Once a small motor is closed, someone has to set its bearing preload from outside. This part does that. Distances count rearward from the rear bearing's rear face.

It works in an M8 × 0.5 thread that runs from 1.2 to 3.7 mm, where the motor ends; nothing may project. It presses on two nested disc springs, 8 mm outside, 4.2 mm bore, each 0.2 mm thick. Their inner edge faces this part and lies at 0.95 mm when set. The springs have no other guide, so this part must centre them. The set force is 58 N at 0.1 mm of squeeze, and 0.01 mm changes it by about 4 N.

Afterwards a 2 mm hexagon key must pass through the middle to reach the rotor shaft, which ends 0.2 mm inside the bearing and turns. The bearing's inner ring turns too. 500 a year, indoors.

A threaded plug with a hole through it does all three jobs: it presses, centres and lets the key pass. I turn it from stainless 303, cut the M8 × 0.5 thread in the same clamping and broach the socket.

The fine pitch suits the setting. The 0.1 mm of squeeze is a fifth of a turn, and 0.01 mm is about 7°.

The body is 2.5 mm long. When set it ends 0.25 mm below the motor's rear face and has about 1.9 mm of full thread engaged. A nose 4.1 mm across and 0.6 mm long enters the springs' 4.2 mm bores and centres them. It stops 0.35 mm short of the turning bearing ring.

The socket is a 2.5 mm hexagon right through. It takes the setting key, and the 2 mm key, 2.3 mm over its corners, passes freely. The nose keeps about 0.6 mm of wall at the hexagon's corners. Tumbling removes the burrs.

The model, in FreeCAD:

```python
"""Preload adjuster. M8 x 0.5. It presses the springs at z = 0, and its nose centres them; the shaft's key passes through its socket."""

import math

import FreeCAD as App
import Part
from FreeCAD import Vector

EDGE = 0.2  # edge break
LEAD_IN = 0.3
KEY_PLAY = 0.04  # a socket over its ISO 2936 key
ADJUSTER_D, ADJUSTER_L, ADJUSTER_KEY, NOSE_D, NOSE_L = 8, 2.5, 2.5, 4.1, 0.6

adjuster = Part.makeCylinder(ADJUSTER_D / 2, ADJUSTER_L)
adjuster = adjuster.makeChamfer(LEAD_IN, [e for e in adjuster.Edges if isinstance(e.Curve, Part.Circle)])

nose = Part.makeCylinder(NOSE_D / 2, NOSE_L, Vector(0, 0, -NOSE_L))
nose = nose.makeChamfer(EDGE, [e for e in nose.Edges if e.BoundBox.ZMax < -NOSE_L / 2])
adjuster = adjuster.fuse(nose).removeSplitter()

corner_r = (ADJUSTER_KEY + KEY_PLAY) / 2 / math.cos(math.pi / 6)
corners = [
    Vector(corner_r * math.cos(i * math.pi / 3), corner_r * math.sin(i * math.pi / 3), -ADJUSTER_L)
    for i in range(6)
]
socket = Part.Face(Part.makePolygon(corners + corners[:1])).extrude(Vector(0, 0, 2 * ADJUSTER_L))
adjuster = adjuster.cut(socket)

result = adjuster
Part.show(result)
```
